- Passes a robot's tool-roll drive from one shaft to the next, within the side case of the wrist.
- Datum: the shoulder on its shaft; distances run outward.
- Shaft: 12 diameter, ground 0.025 over size, key 4 wide. A shim and circlip follow outside the gear.
- Mating gear: 96 teeth, module 1.5, case-hardened, face from 0 to 12, centre distance 126.
- Room: radius 58 round the shaft, from −1 to 19.
- Behind it, four M5 cap screws on a 78 circle hold the shaft's housing. They have to be tightened with this gear already on.
- Peak torque 13 N m, both ways, in grease. Make 400 a year.

With 126 mm centres and a 96-tooth mate, this gear has 72 teeth. Its tip radius is 55.5 mm, which leaves 2.5 mm to the case.

The tooth force is only 13 / 0.054 = 240 N, so the 12 mm face is lightly loaded, at about 32 MPa in bending. A plain disc without a hub suits the short room. It is hobbed from 16MnCr5 and case-hardened, and the bore is ground for the press seat, which carries the torque; the key clocks the gear.

Eight 15 mm holes on the 78 mm circle let the M5 screws and their driver through. Four would reach the screws; eight keep the disc even, and make it line up at every 45°. They leave about 5.6 mm of rim under the tooth roots and 15 mm between holes.

The model, in FreeCAD:

```python
"""J6 side pinion. The shoulder on its shaft, from which the brief measures, is at z = 116; z runs outward."""

import FreeCAD as App
import Part
from FreeCAD import Vector
from math import acos, cos, degrees, pi, radians, sin, tan

Z = Vector(0, 0, 1)
LEAD_IN = 0.5


def circle(pcd, count, start=0, centre=(0, 0)):
    return [polar(pcd / 2, start + 360 * k / count, centre) for k in range(count)]


def polar(radius, angle, centre=(0, 0)):
    return centre[0] + radius * cos(radians(angle)), centre[1] + radius * sin(radians(angle))


BACKLASH = 0.1
SIDE_TEETH = (72, 96)  # this gear and its mate
MODULE = 1.5
CARTRIDGE_PCD = 78
KEYS = {4: (4, 2.5, 1.8)}  # DIN 6885: height, depth in the shaft and in the hub
END_SHIM = 1


def tip_d(module, count):
    return module * (count + 2)


def gap_flank(module, count, backlash=BACKLASH):
    """Root, foot, middle and tip of an involute flank, as (radius, angle from the middle of the gap)."""
    pitch, pressure = module * count / 2, radians(20)
    base, root, tip = pitch * cos(pressure), pitch - 1.25 * module, pitch + 1.1 * module

    def angle(radius):
        roll = acos(min(1, base / radius))
        return degrees((pi / 2 + backlash / module) / count + tan(roll) - roll - tan(pressure) + pressure)

    foot = max(base, root + 0.2 * module)
    return [(root, angle(foot) - degrees(0.12 * module / root)), *[(r, angle(r)) for r in (foot, (foot + tip) / 2, tip)]]


def gap_wire(left, right, crown):
    """A tooth gap from the four points of each flank."""
    edges = [
        Part.LineSegment(left[0], right[0]),
        Part.LineSegment(right[0], right[1]),
        Part.Arc(right[1], right[2], right[3]),
        Part.LineSegment(right[3], crown),
        Part.LineSegment(crown, left[3]),
        Part.Arc(left[3], left[2], left[1]),
        Part.LineSegment(left[1], left[0]),
    ]
    return Part.Wire([e.toShape() for e in edges])


def keyway_body(d, width, start, length):
    return Part.makeBox(d / 2 + KEYS[width][2], width, length, Vector(0, -width / 2, start))


CROSS_END = 115
J6_SIDE, J6_SIDE_BORE = (CROSS_END + END_SHIM, 128), 12
DRIVER_HOLES = (circle(CARTRIDGE_PCD, 8), 15)

count = SIDE_TEETH[0]
start, end = J6_SIDE
length = end - start

# Blank with its bore, and a lead-in on each corner
blank = Part.makeCylinder(tip_d(MODULE, count) / 2, length, Vector(0, 0, start))
blank = blank.cut(Part.makeCylinder(J6_SIDE_BORE / 2, length, Vector(0, 0, start)))
blank = blank.makeChamfer(LEAD_IN, [e for e in blank.Edges if type(e.Curve) is Part.Circle])
# The seam of the round faces lies in a tooth gap and in the keyway
blank = blank.rotated(Vector(0, 0, 0), Z, 180 / count)

# Teeth
flank = gap_flank(MODULE, count)
left, right = ([Vector(*polar(r, side * a), start) for r, a in flank] for side in (1, -1))
gap = Part.Face(gap_wire(left, right, Vector(flank[3][0] + MODULE, 0, start))).extrude(Z * length)
part = blank.cut([gap.rotated(Vector(0, 0, 0), Z, (k + 0.5) * 360 / count) for k in range(count)])

# Keyway
part = part.cut(keyway_body(J6_SIDE_BORE, 4, start, length))

# Holes through the disc
spots, hole_d = DRIVER_HOLES
part = part.cut([Part.makeCylinder(hole_d / 2, length, Vector(x, y, start)) for x, y in spots])

result = part
Part.show(result)
```
